- Carries the belt-driven table axis of a screwdriving machine; 200 needed yearly.
- Datum: centre of the rail seats; X along travel, Z up.
- Two rails 15 wide, 540 long, at Y±44, M4 at 60 pitch; they must lie straight.
- NEMA 23 motor below at X240: pilot 38.1, M4 on a 47.14 square, face at Z-10. Its 24 mm pulley runs above Z1; hub set screws at Z-2.5 need a key. Shaft bracket: M4 at X262.5, Y±6.
- Idler slide at X-240: 59 x 20 x 6, top at Z0, X-260 to X-201; moves 6 in all, pulled by an M3 screw from the end; M4 at X-221/-211.5, Y-2.
- Hung at X±285: M6 at Y±35, 6 mm pins at Y16.
- Home switch: M3 at X-217.5/-202.5, Y-19.5, lead beside it. Gutters below: M3 at X0/±210, Y±56.
- Loads: 91 N table and work, 30 N thrust, 150 N belt pull.

Rails, motor and idler have to stay in line with each other, so one milled 6061 plate, 590 x 126 x 15 mm, holds them all. Rail seats, datum lip and pin holes are cut in one set-up.

The lip stands 1.5 mm high along one rail's outer edge at Y-51.5 and makes that rail straight. The other rail needs no lip, as it can be set from the first.

Over the motor the plate is pocketed from below to 10 mm, which puts the motor's face at Z-10 and still leaves 10 mm of M4 thread. A 12 mm wide groove, 4.5 mm deep, lets a key reach the pulley's set screws.

The idler's slide lies in a pocket 6 mm deep and 20.5 mm wide, with 0.25 mm each side to guide it. The pocket is 67 mm long for the 6 mm of adjustment. A 3.4 mm hole from the end takes the pulling screw.

Hung at both ends, the bare plate bends about 0.05 mm under 30 N at mid-span.

CAD program (FreeCAD, mm):

```python
"""Y bed."""

import FreeCAD as App
import Part
from FreeCAD import Vector


def grid(xs, ys):
    return [(x, y) for x in xs for y in ys]


def both(offset, middle=0):
    return (middle - offset, middle + offset)


def row(count, pitch, middle=0):
    return [middle + pitch * (k - (count - 1) / 2) for k in range(count)]


def shifted(points, dx, dy):
    return [(x + dx, y + dy) for x, y in points]


PITCH = {2: 0.4, 3: 0.5, 4: 0.7, 5: 0.8, 6: 1, 8: 1.25, 10: 1.5}
CLEAR = {3: 3.4, 4: 4.5, 5: 5.5, 6: 6.6, 8: 9, 10: 11}
LEAD_IN = 0.4
DOWEL_PRESS = 5.97
BED_HALF = 63
RAIL_OFFSET = 44
RAIL_WIDTH = 15
RAIL_HOLES = row(9, 60)
PULLEY_X = 240
PULLEY_RIM = 24
MOTOR_PILOT = 38.1
MOTOR_HOLES = grid(both(23.57), both(23.57))
MOTOR_WALL = 10
PULLEY_BRACKET_SCREWS = grid([22.5], both(6))
TENSIONER_T = 6
TENSIONER_X = (-20, 39)
TENSIONER_SCREWS = grid((19, 28.5), [-2])
TENSIONER_POCKET = (TENSIONER_X[0] - 4 - PULLEY_X, TENSIONER_X[1] + 4 - PULLEY_X)
JACK_AT = [(0, -TENSIONER_T / 2)]
HOME_AT = (-210, -19.5)
HOME_HOLES = grid(both(7.5), [0])
HOME_LEAD_AT = (HOME_AT[0] + 21, HOME_AT[1])
Y_BED_T = 15
HANGER_X, HANGER_WIDTH, HANGER_HOLES, HANGER_DOWEL_Y = 285, 20, grid([0], both(35)), 16
Y_BED_END = HANGER_X + HANGER_WIDTH / 2
GUTTER_SCREWS = grid(row(3, 210), both(56))


# Each place is the mouth of a hole and the direction it is drilled in.
def top(z, points):
    return [(Vector(x, y, z), Vector(0, 0, -1)) for x, y in points]


def under(z, points):
    return [(Vector(x, y, z), Vector(0, 0, 1)) for x, y in points]


def left(x, points):
    return [(Vector(x, y, z), Vector(1, 0, 0)) for y, z in points]


def slab(x, y, z, radius=0):
    """A rectangle from x[0] to x[1] and y[0] to y[1], extruded from z[0] to z[1]."""
    box = Part.makeBox(x[1] - x[0], y[1] - y[0], z[1] - z[0], Vector(x[0], y[0], z[0]))
    if radius:
        box = box.makeFillet(radius, [e for e in box.Edges if e.BoundBox.ZLength > 1])
    return box


def drilled(part, places, d, depth):
    return part.cut([Part.makeCylinder(d / 2, depth, at, way) for at, way in places])


def reamed(part, places, d, depth):
    """A reamed hole with its lead-in."""
    part = drilled(part, places, d, depth)
    return part.cut([Part.makeCone(d / 2 + LEAD_IN, d / 2, LEAD_IN, at, way) for at, way in places])


def tapped(part, places, m, depth, blind=True):
    """A thread at its major diameter; under a blind one the tap drill runs three pitches on."""
    part = drilled(part, places, m, depth)
    if blind:
        part = drilled(part, places, m - PITCH[m], depth + 3 * PITCH[m])
    return part


def belt_bed(half_length, t, edge=-BED_HALF):
    """The plate with its rail seats, datum lip, motor seat, tensioner pocket and holes for the home switch."""
    part = slab(both(half_length), (edge, BED_HALF), (-t, 0))
    part = part.fuse(slab(both(half_length), (edge, -RAIL_OFFSET - RAIL_WIDTH / 2), (0, 1.5))).removeSplitter()
    part = part.cut(slab(both(30, PULLEY_X), both(30), (-t, -MOTOR_WALL), 5.5))
    part = part.cut(slab(TENSIONER_POCKET, both(10.25), (-TENSIONER_T, 0), 5.5))
    part = drilled(part, left(-half_length, JACK_AT), CLEAR[3], half_length + TENSIONER_POCKET[0])
    part = drilled(part, top(0, [(PULLEY_X, 0)]), PULLEY_RIM + 2, MOTOR_WALL)
    part = reamed(part, under(-MOTOR_WALL, [(PULLEY_X, 0)]), MOTOR_PILOT, 2.5)
    part = part.cut(slab((PULLEY_X - 32, PULLEY_X), both(6), (-4.5, 0), 5.5))  # a ball-end key reaches the pulley's set screws here
    part = tapped(part, top(0, shifted(PULLEY_BRACKET_SCREWS, PULLEY_X, 0)), 4, MOTOR_WALL, blind=False)
    part = tapped(part, top(0, shifted(MOTOR_HOLES, PULLEY_X, 0)), 4, MOTOR_WALL, blind=False)
    part = tapped(part, top(0, grid(RAIL_HOLES, both(RAIL_OFFSET))), 4, 10)
    part = tapped(part, top(-TENSIONER_T, shifted(TENSIONER_SCREWS, -PULLEY_X, 0)), 4, t - TENSIONER_T, blind=False)
    part = tapped(part, top(0, shifted(HOME_HOLES, *HOME_AT)), 3, 6)
    return drilled(part, top(0, [HOME_LEAD_AT]), CLEAR[10], t)


bed = belt_bed(Y_BED_END, Y_BED_T)
bed = tapped(bed, under(-Y_BED_T, GUTTER_SCREWS), 3, 6)
for x in both(HANGER_X):
    bed = tapped(bed, top(0, shifted(HANGER_HOLES, x, 0)), 6, Y_BED_T, blind=False)
    bed = reamed(bed, top(0, [(x, HANGER_DOWEL_Y)]), DOWEL_PRESS, Y_BED_T)

result = bed.removeSplitter()
Part.show(result)
```
